This piece closes the back of a small fibre plug, backs its spring and carries its bend boot. Take z = 0 at the spring's seat, running back along the lead.

- Plug frame: a socket 3.45 square with 0.3 corner radii, floor at z -0.3, mouth at z 3.8, opening 0.6 degrees a side toward the mouth. Windows in two opposite walls run from z 1.6 to 2.9 and are 1.6 wide. The piece must lock there for good, by a straight push.
- Spring: 2.0 inside, 2.8 outside, pressing back with 4.2 to 8.2 N.
- Ferrule holder: its 1.8 stem stops against the seat at full travel. A pull on the lead then brings the total to 10 N.
- Lead: 0.9 diameter; it must slide through freely.
- Boot: soft, from z 3.9 back, with a bore of 2.6 narrowing to 2.48 at 5.5 depth. It must stay on without glue.

Flame rating V-0, indoors at -10 to 60 C; 30,000 a year.

Locking by a push alone calls for snap arms, so the piece is injection moulded in PA6 V0.

Two square lands, 3.39 mm at the front and drafted like the socket, guide it with about 0.03 mm of play a side. Between them the body narrows to a 1.7 mm waist, which frees two arms 0.4 mm thick and 2.3 mm long. Their 0.3 mm barbs must bend in 0.24 mm to pass the socket, a strain of 1.5 x 0.4 x 0.24 / 2.15² = 3 %. The gap behind each arm is 0.44 mm. At 10 N the arms carry 10 / (2 x 0.4 x 1.4) = 9 MPa in compression. The window's edge bears on each barb 0.26 mm outside the arm's middle, which adds 5 x 0.26 / (1.4 x 0.4² / 6) = 35 MPa in bending, 44 MPa in all. Moist PA6 yields at about that, and at less when it is 60 C warm, so an arm may take a set. It bends outward, deeper into its window, which keeps the barb hooked; hold 10 N on moist samples at 60 C before release.

The mould parts through the arms, so its halves form the room behind them. One slide cores the bore, which tapers from 1.18 mm to 1.0 mm and clears the lead. The waist's wall beside the bore is thin, about 0.27 mm.

The 2.8 mm tail ends in a 3.1 mm barb, which stretches the boot and holds it.

CAD program (CadQuery, mm):

```python
"""Rear body. Seats the spring and carries the boot. Two square lands fit the socket; between them two arms snap into the windows."""

from math import radians, tan
import cadquery as cq

FRAME = 4.47
FRAME_L = 14.2
SOCKET, SOCKET_R, SOCKET_PLAY = 3.45, 0.3, 0.06  # square seat of the rear body
WINDOW_END = 13.3
DRAFT = 0.6
SPRING_L = 5.7
SPRING_AT = 4.7
REAR_AT = SPRING_AT + SPRING_L
BOOT_GAP = 0.1  # behind the frame
BOOT_AT = FRAME_L + BOOT_GAP
SPIGOT, SPIGOT_L = SOCKET - SOCKET_PLAY, BOOT_AT - REAR_AT
SPIGOT_LAND, WAIST_W, REAR_BORE = 0.6, 1.7, 1
ARM_T, BARB_H, BARB_L, BARB_W, BARB_LAND = 0.4, 0.3, 0.7, 1.4, 0.15
TAIL_D, TAIL_L, TAIL_BARB_D, TAIL_BARB_L = 2.8, 4.5, 3.1, 1.5
REAR_L = SPIGOT_L + TAIL_L
BOOT_GRIP = 0.2


def turned(*profile):
    """A solid of revolution about z from (diameter, z) corners."""
    return (
        cq.Workplane("XZ")
        .polyline([(d / 2, z) for d, z in profile])
        .close()
        .revolve(360, (0, 0, 0), (0, 1, 0))
    )


def taper(length):
    """What draft adds to a diameter over this length."""
    return 2 * length * tan(radians(DRAFT))


def rear_bore():
    return turned((0, 0), (REAR_BORE + taper(REAR_L), 0), (REAR_BORE, REAR_L), (0, REAR_L))


side, catch, ring = SPIGOT / 2, WINDOW_END - REAR_AT, REAR_L - TAIL_BARB_L

seat = cq.Sketch().rect(SPIGOT, SPIGOT).vertices().fillet(SOCKET_R)
spigot = cq.Workplane("XY").placeSketch(seat).extrude(SPIGOT_L, taper=-DRAFT)
waist = (
    cq.Workplane("XY", origin=(0, 0, SPIGOT_L / 2))
    .rarray(WAIST_W + SPIGOT, 1, 2, 1)
    .box(SPIGOT, FRAME, SPIGOT_L - 2 * SPIGOT_LAND)
)
arm = (
    cq.Workplane("XZ")
    .polyline([
        (side - ARM_T, SPIGOT_LAND), (side, SPIGOT_LAND), (side, catch - BARB_L), (side + BARB_H, catch - BARB_LAND),
        (side + BARB_H, catch), (side - ARM_T, catch),
    ])
    .close()
    .extrude(BARB_W / 2, both=True)
)
tail = turned((0, SPIGOT_L), (TAIL_D, SPIGOT_L), (TAIL_D, ring), (TAIL_BARB_D, ring), (TAIL_D - BOOT_GRIP, REAR_L), (0, REAR_L))

result = (
    spigot.cut(waist)
    .union(arm)
    .union(arm.mirror("YZ"))
    .union(tail)
    .cut(rear_bore())
)
```
